- Sprung contact between a motor lead and a salt-water cell that a child slides in and out. It also has to click, and hold the cell in.
- Datum: front face of a plastic partition, on the axis of the barrel before it; x toward the cell, z up.
- Barrel bore 7.4 mm, narrowing to 7.2 mm at the partition. A plug's nose, 2.2 mm across, presses on the axis toward the partition.
- Partition: 1.1 mm thick, slot 3.7 mm wide from z −0.2 to 2.28. Its middle 2.2 mm is open up to z 3.35, to let the solder through.
- Cell tab: starts at x 12.35, top at z 0.5. Before it a ramp rises from z −0.2 at x 10.15 to a sill at z 0.9, which ends at x 12.2. Above the tab the cell's cover begins at x 15.55.
- At least 0.5 N on the tab; 190 mA at most.
- The lead is soldered on at x 2.25, behind the partition, before the contact is put in from the barrel.
- Brine splashes. 100,000 a year.

One strip has to conduct, spring and resist salt, so it is phosphor bronze, 0.25 mm thick, nickel plated. A progressive die cuts and bends it cheaply.

A leg 3.6 mm wide stands in the barrel, where the plug's nose clamps it. Two wings widen it to 5 mm, so that it lies flat on the partition and doesn't rock. From its top a 9.9 mm arm runs through the slot and ends in a 45° vee. The vee rides up the ramp and drops behind the sill at x 13.3, which gives the click and holds the cell. Its turned-up tip meets the cell's nose first and lifts over it.

As shaped here the vee's bottom lies at z 0.15, which is 0.35 mm below the tab's top. The press bends the arm a few degrees further down, for an estimated 0.6 N on the tab, to be tested. A 0.6 mm hole takes the lead's strands for soldering.

Left square, the foot's two corners would reach 3.585 mm from the barrel's axis, where the bore's radius is 3.6 mm. The 0.015 mm between them is less than a moulding's scatter, so the leg could jam. Both corners are therefore clipped by 0.3 mm. They now reach 3.444 mm, which leaves 0.156 mm.

The model, in CadQuery:

```python
"""Terminal."""

import math
import cadquery as cq

TERMINAL_X, TERMINAL_W, TERMINAL_T, TERMINAL_R = 17, 3.6, 0.25, 0.8
TERMINAL_LEG, TERMINAL_WING, TERMINAL_ARM = 4.3, (0.7, 1.4, 1.2), 9.9  # wing: out, long, from the leg's end
TERMINAL_VEE, TERMINAL_DIP, TERMINAL_TIP = 45, 1.85, 1.6
TERMINAL_CLIP = 0.3  # off the foot's two corners, which could else jam in the barrel
SOLDER_X = 19.5
SOLDER_HOLE_D = 0.6

TERMINAL_RUN = [(TERMINAL_LEG, -90), (TERMINAL_ARM, -TERMINAL_VEE), (TERMINAL_DIP, 2 * TERMINAL_VEE), (TERMINAL_TIP, 0)]


def strip_side(offset):
    """The ends of the straights along one side of the bent strip, `offset` to the left of its middle line."""
    x, z, heading = TERMINAL_T / 2, 0, math.radians(90)
    points = []
    for straight, angle in TERMINAL_RUN:
        points.append((x - offset * math.sin(heading), z + offset * math.cos(heading)))
        x += straight * math.cos(heading)
        z += straight * math.sin(heading)
        points.append((x - offset * math.sin(heading), z + offset * math.cos(heading)))
        if angle:
            r = math.copysign(TERMINAL_R + TERMINAL_T / 2, angle)
            after = heading + math.radians(angle)
            x += r * (math.sin(after) - math.sin(heading))
            z += r * (math.cos(heading) - math.cos(after))
            heading = after
    return points


def make_terminal():
    """A leg that stands up along z, with two wings that lie on the partition, and a spring arm along +x that ends in a vee. The factory solders a motor lead into the arm's hole. The origin is the middle of the foot's edge on the leg's front face, at x -0.25, z -3.1 from the brief's datum."""
    out, long, start = TERMINAL_WING
    half_w = TERMINAL_W / 2

    # up one side of the strip and back down the other, straights and bends in turn
    there = strip_side(TERMINAL_T / 2)
    back = strip_side(-TERMINAL_T / 2)[::-1]
    outline = cq.Workplane("XZ", origin=(0, half_w, 0)).moveTo(*there[0])
    for i, point in enumerate(there[1:], 1):
        outline = outline.lineTo(*point) if i % 2 else outline.tangentArcPoint(point, relative=False)
    for i, point in enumerate(back):
        outline = outline.lineTo(*point) if i % 2 or i == 0 else outline.tangentArcPoint(point, relative=False)
    strip = outline.close().extrude(TERMINAL_W)

    strip = strip.faces("<Z").edges("|X").chamfer(TERMINAL_CLIP)

    wings = (
        cq.Workplane("YZ")
        .polyline([
            (-half_w, start),
            (-half_w - out, start + long / 2),
            (-half_w - out, start + long),
            (half_w + out, start + long),
            (half_w + out, start + long / 2),
            (half_w, start),
        ])
        .close()
        .extrude(TERMINAL_T)
    )

    return (
        strip.union(wings)
        .faces(">Z")
        .workplane(origin=(SOLDER_X - TERMINAL_X, 0, 0))
        .hole(SOLDER_HOLE_D)
    )


result = make_terminal()
```
